Design the finger knob that selects main bevel or micro-bevel on a honing guide: pull, half a turn, let go. Wet fingers pull against a spring of up to 12.7 N.

Datum: the knob's end face towards the frame, z outwards along the axis.

- Shaft: 3.96 mm diameter, reaches z = 18.5, where its end must seat. A flat 0.5 mm deep lies round z = 16, for an M3 × 4 set screw. The flat faces down when the main bevel is on.
- Frame: its lug is 0.2 mm below the datum. One fixed tooth, 3.7 mm wide with a rounded crest, rises to z = 2.1. It starts 3 mm from the axis and runs outwards on one side. It must hold the knob at rest and free it within 2.8 mm of pull.

The user must see which setting is on. It may take a 100 N knock sideways. Yearly quantity 6,000.

Tooth and pull fix the working end: notches 4 mm wide and 2.1 mm deep with round bottoms, cut with a ball mill. Two crossing cuts make four notches, so quarter turns seat as well as the half turn. A 2.8 mm pull clears the tooth by 0.7 mm.

The 4 mm bore is 18.5 mm deep with a flat bottom. The shaft's end seats there, which keeps the pull the same on every guide. The M3 screw sits at z = 16, inside the knurled band, where the knob is 12.2 mm across. The wall there takes the whole 4 mm screw below the surface.

The neck is 9.2 mm across and flares into the band, so fingertips have something to pull behind. Knurl and a low dome bring the length to 22.2 mm. A drilled dot, 1.2 mm across and off centre on the dome, shows the setting.

It is turned from 303 stainless and polished.

The model, in CadQuery:

```python
"""Bevel knob. Four round notches in its end take the lug's tooth."""

import math
import cadquery as cq

JOURNAL_D = 4
KNOB_D, KNOB_KNURL, KNOB_DOME, KNOB_NECK_D, KNOB_NECK_L, KNOB_FLARE, KNOB_FLARE_R = 12.2, 7.2, 2, 9.2, 13, 3, 4
KNOB_BORE_L = 18.5
KNOB_SCREW_AT = 16
MARK_D, MARK_DEEP, MARK_ANGLE = 1.2, 0.1, 24  # a drilled dot on the dome, up for the main bevel
NOTCH_W, NOTCH_DEEP = 4, 2.1
KNURL_PITCH, KNURL_DEEP, KNURL_ANGLE = 1.2, 0.25, 30
KNOB_L = KNOB_NECK_L + KNOB_KNURL + KNOB_DOME


def tan(degrees):
    return math.tan(math.radians(degrees))


def turned(points):
    """A round piece from its (radius, z) outline. A third number is the radius of the arc that ends there, negative if hollow."""
    outline = cq.Workplane("XZ").moveTo(*points[0])
    for p in points[1:]:
        outline = outline.radiusArc(p[:2], -p[2]) if len(p) > 2 else outline.lineTo(*p)
    return outline.close().revolve(360, (0, 0), (0, 1))


def knurled(points):
    """A turned piece with a diamond knurl on the band between its flare and its dome."""
    (neck, foot), (_, start, flare), (r, end), (_, top, bulge) = points[-4:]
    count, rows = round(2 * math.pi * r / KNURL_PITCH), round(2 * (end - start) * tan(KNURL_ANGLE) / KNURL_PITCH)
    step = (end - start) / rows
    root = r - KNURL_DEEP

    # the flare and the dome run on to the root of the knurl
    lean = math.sqrt((flare / math.dist((neck, foot), (r, start))) ** 2 - 0.25)
    flare_x, flare_z = (neck + r) / 2 + lean * (start - foot), (foot + start) / 2 - lean * (r - neck)
    low = flare_z + math.sqrt(flare**2 - (flare_x - root) ** 2)
    high = top - bulge + math.sqrt(bulge**2 - root**2)
    core = turned([*points[:-3], (root, low, flare), (root, high), points[-1]])

    sections = []
    for x, size in ((root - 0.05, 0.94), (r, 0.2)):
        wide, long = size * math.pi * root / count, size * step
        sections.append(cq.Wire.makePolygon([cq.Vector(x, wide, 0), cq.Vector(x, 0, long), cq.Vector(x, -wide, 0), cq.Vector(x, 0, -long)], close=True))
    diamond = cq.Solid.makeLoft(sections, True)
    diamonds = [
        diamond.moved(cq.Location((0, 0, start + row * step), (0, 0, 1), (k + row / 2) * 360 / count))
        for row in range(1, rows)
        for k in range(count)
    ]
    return core.union(cq.Workplane("XY").newObject(diamonds))


def dome_radius(d, rise):
    return (d * d / 4 + rise * rise) / (2 * rise)


def dome(d, rim, rise):
    return [(d / 2, rim), (0, rim + rise, dome_radius(d, rise))]


KNOB = [(KNOB_NECK_D / 2, 0), (KNOB_NECK_D / 2, KNOB_NECK_L - KNOB_FLARE), (KNOB_D / 2, KNOB_NECK_L, -KNOB_FLARE_R), *dome(KNOB_D, KNOB_NECK_L + KNOB_KNURL, KNOB_DOME)]

mark = (
    turned([(0, -MARK_DEEP - MARK_D / 2 * tan(31)), (MARK_D / 2, -MARK_DEEP), (MARK_D / 2, 1), (0, 1)])
    .translate((0, 0, dome_radius(KNOB_D, KNOB_DOME)))
    .rotate((0, 0, 0), (0, 1, 0), -MARK_ANGLE)
    .translate((0, 0, KNOB_L - dome_radius(KNOB_D, KNOB_DOME)))
)

knob = (
    knurled([(0, 0), *KNOB])
    .cut(cq.Workplane("XY").circle(JOURNAL_D / 2).extrude(KNOB_BORE_L))
    .cut(mark)
)
for plane in ("XZ", "YZ"):
    knob = knob.cut(cq.Workplane(plane).slot2D(2 * NOTCH_DEEP, NOTCH_W, 90).extrude(KNOB_D, both=True))
knob = knob.cut(cq.Workplane("YZ", origin=(0, 0, KNOB_SCREW_AT)).circle(1.5).extrude(KNOB_D))

result = knob
```
